- Carries a plate with two suction cups out to the side of a robot's wrist.
- Datum: the end face of the wrist's post, on its axis; y along the cups' row, x toward the cups, z toward the robot.
- Post: face Ø78, four M6 threads on Ø62 at 0, 90, 180 and 270°; two 6 mm pins on Ø64, at 22.5° from x toward −y and opposite, standing out 4 mm.
- Cup plate: stands upright against a flat at x 66. Two M8 screws at y 78 and 196, both at z −26, with nuts on the inner side.
- Load: two cores, 8 kg in all, centred at y 240, x 225, plus 2 kg of plate at x 69. Allow three times the weight for fast moves.
- Sand and knocks from cores.
- 400 a year.

The part needs one flat for the post and another square to it for the cup plate. A bent channel gives both from one sheet: S355, 4 mm thick, laser cut, bent and powder coated.

The pin holes are lasered at 5.5 and drilled to 6.1 after coating. Lasered at 6.0, they would close to 5.84 under 0.08 mm of powder, and the channel wouldn't go over the post's pins. The 0.1 mm of play can turn a newly fitted channel by 0.05 / 32, which is 0.5 mm at the cores; it is taught along with the sag below.

It is 132 wide, which puts its side at x 66, and 296 long, from y −66 to 230. The 40 mm legs leave 14 mm between the M8 holes' centres and the free edge. The open side faces away from the robot, so a driver reaches the post's screws and a spanner the nuts.

Twist is the hard case. The load turns the channel with 9.81 × (8 × 0.225 + 2 × 0.069) = 19 N m. An open section resists with only 204 × 4³ / 3 = 4,350 mm⁴, so three times the load gives 52 MPa of shear: safe. Over the 39 mm between post and first screw it twists about 0.5 mm at the cores. That sag can be taught into the program; a closed box would hide the nuts.

CAD program (OpenSCAD, mm):

```openscad
// Gripper channel. The origin lies on the post's axis, 70 mm nearer the robot than the brief's datum, so the post's end face is at z -70; the axes point the same ways.

$fn = 96;
eps = 0.01;

function polar(r, angle) = [r * cos(angle), r * sin(angle)];
function ring(pcd, n, start = 0) = [for (k = [0 : n - 1]) polar(pcd / 2, start + 360 * k / n)];

M6_CLEAR = 6.6;
M8_CLEAR = 9;

TOOL_DOWEL_D = 6;
PIN_PLAY = 0.1;  // the pin holes are lasered at 5.5, and drilled to this over the pins after coating
POST_L = 70;
CHANNEL_W = 132;
CHANNEL_H = 40;
CHANNEL_Y = [-66, 230];
CHANNEL_T = 4;
CHANNEL_R = 4;
POST_BOLTS = ring(62, 4);
POST_DOWELS = ring(64, 2, 22.5);
CUP_PLATE_BOLTS = [[78, -96], [196, -96]];  // y, z

w = CHANNEL_W / 2;
t = CHANNEL_T;
top = -POST_L;
low = -POST_L - CHANNEL_H;

// An upright outline with its two top corners rounded.
module arch(half_w, low, top, r) {
    hull() {
        for (x = [r - half_w, half_w - r])
            translate([x, top - r]) circle(r);
        translate([-half_w, low]) square([2 * half_w, top - r - low]);
    }
}

module side() {
    difference() {
        arch(w, low, top, CHANNEL_R + t);
        arch(w - t, low - eps, top - t, CHANNEL_R);
    }
}

// Holes through a wall that lies from z 0 to z CHANNEL_T.
module drilled(spots, d) {
    for (p = spots)
        translate([p[0], p[1], -eps]) cylinder(d = d, h = t + 2 * eps);
}

module channel() {
    difference() {
        translate([0, CHANNEL_Y[1], 0])
            rotate([90, 0, 0])
                linear_extrude(CHANNEL_Y[1] - CHANNEL_Y[0]) side();

        // post bolts and dowels, laid out as seen from below
        translate([0, 0, top]) rotate([180, 0, 0]) {
            drilled(POST_BOLTS, M6_CLEAR);
            drilled(POST_DOWELS, TOOL_DOWEL_D + PIN_PLAY);
        }

        // cup plate bolts, in the +x flange only
        translate([w - t, 0, 0]) rotate([90, 0, 90])
            drilled(CUP_PLATE_BOLTS, M8_CLEAR);
    }
}

channel();
```
